On the arm of a printing machine a gearbox drives a belt pulley, within reach of the operator. It needs a cover against fingers and ink that comes off only with a tool.

Datum: the arm's middle, level with its top face, at the gearbox's shaft; y to the back, in mm.
- Arm: 209.55 wide, with upright sides that reach 47.6 below the datum. M5 threads in both sides, at y ±40, 16.6 down.
- The turning shaft ends 89 up.
- Front: a steel plate 3 thick closes the cover. Its back face is at y -55, and it stays with the cover.
- Back: the motor passes through, and its flange stands taller than the gearbox. A higher hood takes over at y 58.5. The hood's front wall, from y 57 to 58.5, reaches down to 91.9 up.
- No load but its own weight, shaking, and one end of a light sensor bar on the front plate.
- Yearly number: 200.

Between the turning shaft and the hood's front wall there are only 2.9 mm of height. A top of 1.52 mm sheet fits there, with 0.8 mm below it and 0.5 mm above.

The guard is one strip of DC01, laser cut and bent twice into an upturned U, 213.6 mm wide outside, 122 mm high and 113 mm long. Inside it is 1 mm wider than the arm. Its sides reach 31 mm down over the arm, which closes the gap beside the gearbox and gives the screws a place. Four M5 screws, two on each side, hold it, so it can't be opened without a key.

A U of the arm's own width would leave no room for paint. At about 0.1 mm on each face of guard and arm, it would be 0.4 mm too tight and would have to be forced on. At 210.55 mm inside, 0.3 mm is left on each side after painting, and the screws draw the sides against the arm. The front plate's designer is asked to make the plate as wide as the U, 213.6 mm.

The front plate is welded on, which also keeps the U square. The back stays open for the motor, and the sheet ends 0.5 mm before the hood's sides. The hood's front wall stands over its rear edge, so the hood comes off first, then the sensor bar's screw.

Two bends need no tooling at this volume. The sheet is tumbled to take off its sharp edges, then powder coated against ink and wash-up fluid.

The model, in FreeCAD:

```python
"""Gear guard.

The brief's datum lies at (0, 143, 114.6) here, and y runs to the back too.
The sheet runs from `back`, at the front plate, to `front`, at the hood.
"""

import FreeCAD as App
import Part
from FreeCAD import Vector

X = Vector(1, 0, 0)
INCH = 25.4
SHEET = 1.52
SHEET_3 = 3.04
CLEAR = {3: 3.4, 4: 4.5, 5: 5.5, 6: 6.6, 8: 9, 10: 11, 12: 13.5, 16: 17}
ARM_W = 8.25 * INCH
GUARD_W = ARM_W + 1  # inside, with room for the paint on guard and arm
COVER_BACK = 85
GUARD_TOP = 206
HOOD_FRONT = 200
SKIRT_LOW = 84
SKIRT_SCREW_Z = 98
GUARD_SCREW_YS = (103, 183)


def hood_block(width, low, top, back, front, radius):
    """A block centred on x = 0, with its two top edges along y rounded."""
    block = Part.makeBox(width, front - back, top - low, Vector(-width / 2, back, low))
    edges = [
        e for e in block.Edges
        if e.CenterOfMass.z > top - 0.01 and abs(e.CenterOfMass.x) > width / 2 - 0.01
    ]
    return block.makeFillet(radius, edges)


back, front = COVER_BACK + SHEET_3, HOOD_FRONT + SHEET - 0.5

# The sheet is bent to an inside radius of one thickness
outside = hood_block(GUARD_W + 2 * SHEET, SKIRT_LOW, GUARD_TOP, back, front, 2 * SHEET)
inside = hood_block(GUARD_W, SKIRT_LOW, GUARD_TOP - SHEET, back, front, SHEET)
guard = outside.cut(inside)

for y in GUARD_SCREW_YS:
    guard = guard.cut(Part.makeCylinder(CLEAR[5] / 2, 2 * ARM_W, Vector(-ARM_W, y, SKIRT_SCREW_Z), X))

result = guard
Part.show(result)
```
